- A drone's rear fuselage is glued from two halves of 1.2 mm PC-ABS sheet. This part backs the bottom seam where cooling air leaves through the belly.
- Datum: rear face of the frame ahead, on the centre plane. The next frame's front face is 296 mm aft.
- The keel's outside climbs steadily, from 158 mm above the ground at the datum to 195 at 168 mm aft and 224 at the far frame.
- Five vent slots cross the seam. Their centres are 158, 174, 190, 206 and 222 mm aft, and each is 8 mm wide and 62 to 65 mm across the belly. Air must pass freely.
- Load: side force and twist from the tail at full throw put about 1.5 N on each millimetre of seam.
- Spray can enter through the slots.
- Needed: 100 a year.

Five slots cut the seam into short bridges, so this strip has to do more than cover a joint. Between slots only 8 mm of every 16 mm pitch remains, and the load there doubles to about 3 N/mm.

Over the vents the strip therefore widens from 24 to 84 mm, for a length of 88 mm. That carries it about 10 mm past the ends of the slots on each side, so it ties the bridges to whole skin. The same five slots go through it and keep the air's way open. Elsewhere 12 mm of lap on each half is enough: 1.5 / 12 = 0.13 MPa in the glue.

The wide patch lies on a belly that curves across and tapers aft. Sintered PA12 takes that shape without a tool. It is 1.2 mm thick, with 0.12 mm left for glue and 0.1 mm free at each frame.

Spray that lands ahead of the slots runs forward down the keel. Without a drain it would stand against the frame there, over 20 mm deep before it spilled through that frame's opening. So the strip has a 4 mm hole on the centre plane, 8 mm aft of the datum, which leaves a puddle only about 1 mm deep on the strip and 2 mm beside it. Beside the hole 10 mm of lap remains on each half: 1.5 / 10 = 0.15 MPa in the glue. The shell's designer is asked for the same 4 mm hole under it; without that one the water stays in.

The model, in CadQuery:

```python
"""Keel strip 4.

x runs aft from the drone's nose, y to the right and z up from the ground; the brief's datum is at x = 1102, y = 0.
"""

import math
import cadquery as cq

WALL = 1.2
PLY = 4
GLUE = 0.12
HULL = [(0, 203, 6, 6, 2), (2, 203, 15, 15, 2), (8, 203, 29, 28, 2.1), (20, 203, 45, 43, 2.2), (40, 205, 62, 59, 2.3),
        (75, 211, 81, 77, 2.4), (145, 222, 105, 98, 2.4), (220, 230, 119, 111, 2.4), (295, 236, 128, 120, 2.4),
        (370, 241, 132, 124, 2.4), (440, 244, 135, 126, 2.4), (520, 246, 136, 127, 2.4), (700, 247, 133, 125, 2.4),
        (890, 249, 124, 115, 2.4), (1040, 256, 110, 101, 2.4), (1195, 268, 90, 83, 2.4), (1270, 274, 79, 73, 2.4),
        (1425, 288, 58, 55, 2.3), (1500, 294, 50, 48, 2.2), (1650, 302, 39, 38, 2.1), (1755, 306, 34, 34, 2), (1810, 306, 34, 34, 2)]
HULL_DRAFT = 0.09
STRIP = 1.2
LAP = 12
DRAIN_D = 4
DRAIN_X = 1110  # 8 from the frame that dams the water
BELLY_VENTS, BELLY_VENT_WIDTH, BELLY_VENT_RISE = [1260 + 16 * k for k in range(5)], 8, 6
FRAMES = (1100, 1400)


def ease(rows, x):
    """The row at x, on curves through the given rows that never overshoot them."""
    rates = [[(v - u) / (b[0] - a[0]) for u, v in zip(a, b)] for a, b in zip(rows, rows[1:])]
    inner = [[2 * p * q / (p + q) if p * q > 0 else 0 for p, q in zip(a, b)] for a, b in zip(rates, rates[1:])]
    slopes = [rates[0], *inner, rates[-1]]
    k = min(max(sum(r[0] <= x for r in rows) - 1, 0), len(rows) - 2)
    h = rows[k + 1][0] - rows[k][0]
    t = (x - rows[k][0]) / h
    return [(1 + 2 * t) * (1 - t) ** 2 * a + t * (1 - t) ** 2 * h * p + t * t * (3 - 2 * t) * b + t * t * (t - 1) * h * q
            for a, b, p, q in zip(rows[k], rows[k + 1], slopes[k], slopes[k + 1])]


def curve(points):
    return cq.Edge.makeSpline(points, parameters=list(range(len(points))))


def oval(turn, fullness):
    """A point of the unit superellipse: its cosine and sine part."""
    c, s = math.cos(turn), math.sin(turn)
    r = (abs(c) ** fullness + abs(s) ** fullness) ** (-1 / fullness)
    return r * c, r * s


def hull_rate(x, column):
    return (ease(HULL, x + 0.1)[column] - ease(HULL, x - 0.1)[column]) / 0.2


def hull_point(x, turn, inset=0.0):
    """A point of the fuselage's section at x; turn runs from the crown over the right side."""
    _, mid, high, wide, fullness = ease(HULL, x)
    up, out = oval(turn, fullness)
    high -= inset * math.hypot(1, hull_rate(x, 2) + up * hull_rate(x, 1))
    wide -= inset * math.hypot(1, hull_rate(x, 3))
    return cq.Vector(x, wide * out, mid + high * up * (1 - HULL_DRAFT * (fullness - 2) * abs(out)))


def hull_section(x, inset=0.0):
    return cq.Wire.assembleEdges(
        [curve([hull_point(x, side * math.pi * k / 16, inset) for k in range(17)]) for side in (1, -1)])


def hull(inset=0.0):
    """The fuselage as a solid, its skin moved inward by inset."""
    stations = [200 * (k / 12) ** 2 for k in range(12)] + [200 + (HULL[-2][0] - 200) * k / 23
                                                           for k in range(24)] + [1770, 1790, HULL[-1][0]]
    sections = []
    for x in stations:
        slant = math.atan(hull_rate(x, 2))
        section = hull_section(x, inset * math.cos(slant) ** 2)
        sections.append(section.translate(cq.Vector(inset * math.sin(slant), 0, 0)))
    return cq.Workplane(obj=cq.Solid.makeLoft(sections))


def seam_strip(start, end):
    """On the keel; it widens round the vents."""
    middle = ease(HULL, (start + end) / 2)[1]
    widening = (
        cq.Workplane("XY", origin=(BELLY_VENTS[2], 0, middle))
        .rect(BELLY_VENTS[-1] - BELLY_VENTS[0] + 2 * LAP, 84)
        .extrude(-200)
        .edges("|Z")
        .fillet(6)
    )
    drain = cq.Workplane("XY", origin=(DRAIN_X, 0, middle)).circle(DRAIN_D / 2).extrude(-200)
    vents = (
        cq.Workplane("XZ")
        .pushPoints([(x, hull_point(x, math.pi).z + BELLY_VENT_RISE - 8) for x in BELLY_VENTS])
        .slot2D(16, BELLY_VENT_WIDTH, 90)
        .extrude(60, both=True)
    )
    return (
        cq.Workplane("XY", origin=((start + end) / 2, 0, middle))
        .rect(end - start, 2 * LAP)
        .extrude(-200)
        .union(widening)
        .cut(drain)
        .intersect(hull(WALL + GLUE))
        .cut(hull(WALL + GLUE + STRIP))
        .cut(vents)
    )


result = seam_strip(FRAMES[0] + PLY / 2 + 0.1, FRAMES[1] - PLY / 2 - 0.1)
```
